A linear actuator turns the lift shaft of a combat robot through this crank. The shaft has a square 17.4 across flats and 12.7 long, with flats 13.4 wide and a 0.76 root radius at its inner shoulder; one pair of flats lies level at rest. The actuator's pin axis is 69 mm from the shaft's, 28° behind upright, and swings 84° forward. The 10 mm pin runs in a bush 12 in diameter and 12 long. The actuator's fork has a slot 13.2 wide and 22 deep behind the pin; its angle to the crank closes from 112° to 32°. Peak force is 6,230 N. Two inductive switches face the crank 24 mm from the shaft's axis, at 153° and -19.5° from forward, adjustable by 6°. They must see an edge pass at 4.5° and 76.5° of swing. The same piece serves left and right; two a year.

The hard spot is the square. The torque reaches 6,230 x 0.069 = 430 N m, and the flats' edges see 430,000 / (4/3 x 6.7² x 11.1), about 650 MPa. That calls for hardened 42CrMo4. The crank is laser cut from 15 mm plate, milled to 12.7 mm, broached and chamfered while soft, then hardened; the bush's seat is ground last.

- The plate leaves 0.25 mm on each side in the fork. It is milled for this: plate rolled to 12.7 mm can be thicker by more than the 0.5 mm that the slot has to spare.
- The hub has a radius of 19 mm, which keeps over 6 mm of metal outside the square's corners.
- Both mouths of the square have a 0.8 mm chamfer. It clears the shaft's root radius whichever way round the crank is fitted.
- The back is hollowed so that the fork can close to 32°. The front bulges to make up for it: 23 mm of width remains, at about 170 MPa in the worst position.
- A small lobe low on the back and the front flank of the hub form the two edges that the switches see.

The model, in CadQuery:

```python
"""Bell crank."""

import math
import cadquery as cq

BORE_LEAD = 0.3
CRANK_SQUARE = 17.4
CRANK_CORNER = 2
CRANK_MOUTH = 0.8
CRANK, CRANK_REST, CRANK_T, CRANK_HUB_R, CRANK_EYE_R = 69, 28, 12.7, 19, 11.5
CRANK_BUSH = 12


def polar(radius, degrees, centre=(0, 0)):
    return centre[0] + radius * math.cos(math.radians(degrees)), centre[1] + radius * math.sin(math.radians(degrees))


def outline(*corners):
    """A wire along a taut band laid anticlockwise round circles (x, y, r); a negative r is hollow."""
    runs = []
    for a, b in zip(corners, corners[1:] + corners[:1]):
        out = math.degrees(math.atan2(b[1] - a[1], b[0] - a[0]) - math.asin((b[2] - a[2]) / math.dist(a[:2], b[:2]))) - 90
        runs.append((polar(a[2], out, a), polar(b[2], out, b), out))
    band = cq.Workplane("XY").moveTo(*runs[-1][1])
    for before, c, after in zip(runs[-1:] + runs, corners, runs):
        turn = (after[2] - before[2]) % 360 - 360 * (c[2] < 0)
        band = band.threePointArc(polar(c[2], before[2] + turn / 2, c), after[0]).lineTo(*after[1])
    return band.close()


SQUARE_PLAY = 0.1

# The crank as it stands on the shaft's square at rest: x points forward and y up, from the shaft's axis.
crank = (
    outline((0, 0, CRANK_HUB_R), (10, 40, 15), (0, CRANK, CRANK_EYE_R), (-11, 43, -12.5), (-7, 19, 8))
    .extrude(CRANK_T)
    .faces(">Z")
    .workplane(origin=(0, CRANK, CRANK_T))
    .cskHole(CRANK_BUSH, CRANK_BUSH + 2 * BORE_LEAD, 90)
    .rotate((0, 0, 0), (0, 0, 1), CRANK_REST)
)

across = CRANK_SQUARE + SQUARE_PLAY
square = cq.Workplane("XY").rect(across, across).extrude(CRANK_T).edges("|Z").fillet(CRANK_CORNER)

result = (
    crank.cut(square)
    .faces("<Z or >Z")
    .edges(cq.selectors.BoxSelector((-across, -across, -1), (across, across, CRANK_T + 1), boundingbox=True))
    .chamfer(CRANK_MOUTH)
)
```
